- Connects a gearmotor to the worm housing of a water monitor's swivel, and holds one worm bearing in place.
- Datum: the housing's end face, Ø54, on the worm's axis; z toward the motor.
- The housing has a Ø35 bore, with the bearing's outer ring 7 mm inside the face. Four M4 threads, 10 mm deep, lie on Ø45 at 45°.
- The motor's mounting plate is 80 mm square. Its face is at z = 32, with four 6.6 mm holes for M6 screws on Ø90 at 45°; the screws reach 10 mm past that face.
- An Oldham shaft coupling, Ø25, turns inside from z = 5 to beyond the motor plate's face.
- The worm pushes the bearing outward with up to 3.1 kN.
- Hosed down, outdoors. Liquid gasket seals both flat joints.
- 240 a year.

The neck must sit true to the bearing bore and clear the coupling all round, so it is turned, with its nose and bore concentric. It doesn't centre the motor: the motor plate can sit 0.3 mm off on its screws, and the Oldham coupling takes that up. Bar of 6061-T6 is light and doesn't rust; it is painted outside.

The nose is Ø34.95 and 6.95 mm long. It centres in the housing and stops 0.05 mm short of the bearing ring, so the flat faces still close. The thrust lands on its end, inside its chamfer a ring of 245 mm²: 3.1 kN makes about 13 MPa. Four M4 screws share the pull, under 0.8 kN each.

A Ø29 bore leaves 2 mm round the coupling. The body is Ø54, like the housing, and widens for its last 10 mm to the motor plate's 80 mm square, milled after turning. That head takes the M6 threads, full depth.

The M4 screws enter from the motor side through counterbores 8 mm deep, which puts their heads below the joint. They go in before the motor plate.

CAD program (build123d, mm):

```python
"""Motor neck."""

import math
from build123d import *

WORM_BEARING = (15, 35, 11)
WORM_SEAT = 38
TUNNEL_D = 54
TUNNEL_HALF = 56
TUNNEL_PCD = 45
HEAD_SIZE = 80
HEAD_PCD = 90
NECK_L = 32
CAN_L = 141
CLEAR = {3: 3.4, 4: 4.5, 5: 5.5, 6: 6.6, 8: 9, 10: 11, 12: 13.5, 16: 16.5, 22: 22.5}
DOWN = (Align.CENTER, Align.CENTER, Align.MAX)
CUT = Mode.SUBTRACT


def polar(radius, angle, centre=(0, 0)):
    return centre[0] + radius * math.cos(math.radians(angle)), centre[1] + radius * math.sin(math.radians(angle))


def circle_of(pcd, count, start=0):
    return [polar(pcd / 2, start + 360 * k / count) for k in range(count)]


def outline(*corners):
    """A face from corners (u, v). A third size rounds the corner; a negative one chamfers it."""
    points, edges = [], []
    for k, corner in enumerate(corners):
        here, size = Vector(corner[:2]), corner[2] if len(corner) > 2 else 0
        back, on = ((Vector(c[:2]) - here).normalized() for c in (corners[k - 1], corners[(k + 1) % len(corners)]))
        half = math.radians(back.get_angle(on)) / 2
        setback = size / math.tan(half) if size > 0 else -size
        crown = here + (back + on).normalized() * (size / math.sin(half) - size) if size > 0 else None
        points.append((here + back * setback, crown, here + on * setback))
    for (start, crown, end), following in zip(points, points[1:] + points[:1]):
        if crown is not None:
            edges.append(Edge.make_three_point_arc(start, crown, end))
        edges += [Edge.make_line(a, b) for a, b in [(start, end)] * (crown is None) + [(end, following[0])] if (a - b).length > 1e-6]
    face = Face(Wire(edges))
    return face if face.normal_at().Z > 0 else -face


def rectangle(width, height, radius=0, at=(0, 0)):
    return outline(*((at[0] + s * width / 2, at[1] + v * height / 2, radius) for s, v in ((-1, -1), (1, -1), (1, 1), (-1, 1))))


def raised(face, z0, z1, on=Plane.XY, mode=Mode.ADD):
    """Extrudes a face from z0 to z1 above a plane."""
    plane = Plane(on) if isinstance(on, Location) else on
    extrude(plane.offset(z0) * face, z1 - z0, dir=plane.z_dir, mode=mode)


def turned(*corners, on=Plane.XY, mode=Mode.ADD):
    """Revolves an outline of (radius, z) about a plane's z."""
    plane = Plane(on) if isinstance(on, Location) else on
    revolve(plane * (Plane.XZ * outline(*corners)), Axis(plane.origin, plane.z_dir), mode=mode)


def located(places):
    return Locations(*(p if isinstance(p, Location) else Pos(*p) for p in places))


def holes(places, d, depth):
    """Holes down from each place."""
    with located(places):
        Cylinder(d / 2, depth, align=DOWN, mode=CUT)


def pierced(points, d, t):
    """Holes through a plate that lies from z = 0 to t."""
    holes([(*p, t) for p in points], d, t)


TUNNEL_SCREWS = circle_of(TUNNEL_PCD, 4, 45)


def tunnel_spigot(bore):
    depth, r = TUNNEL_HALF - WORM_SEAT - WORM_BEARING[2] - 0.05, WORM_BEARING[1] / 2 - 0.025
    return [(bore / 2, -depth), (r, -depth, -0.5), (r, 0)]


HEAD_SCREWS = circle_of(HEAD_PCD, 4, 45)
HEAD_CORNER = 106


def squared(blank):
    add(blank)
    raised(rectangle(HEAD_SIZE, HEAD_SIZE), -NECK_L, CAN_L, mode=Mode.INTERSECT)


def motor_neck_blank():
    with BuildPart() as blank:
        turned(*tunnel_spigot(29), (TUNNEL_D / 2, 0), (TUNNEL_D / 2, NECK_L - 10), (HEAD_CORNER / 2, NECK_L - 10), (HEAD_CORNER / 2, NECK_L), (14.5, NECK_L))
    return blank.part


with BuildPart() as neck:
    squared(motor_neck_blank())
    pierced(TUNNEL_SCREWS, CLEAR[4], NECK_L)
    holes([(*p, NECK_L) for p in TUNNEL_SCREWS], 7.5, 8)
    holes([(*p, NECK_L) for p in HEAD_SCREWS], 6, 10)

result = neck.part
```
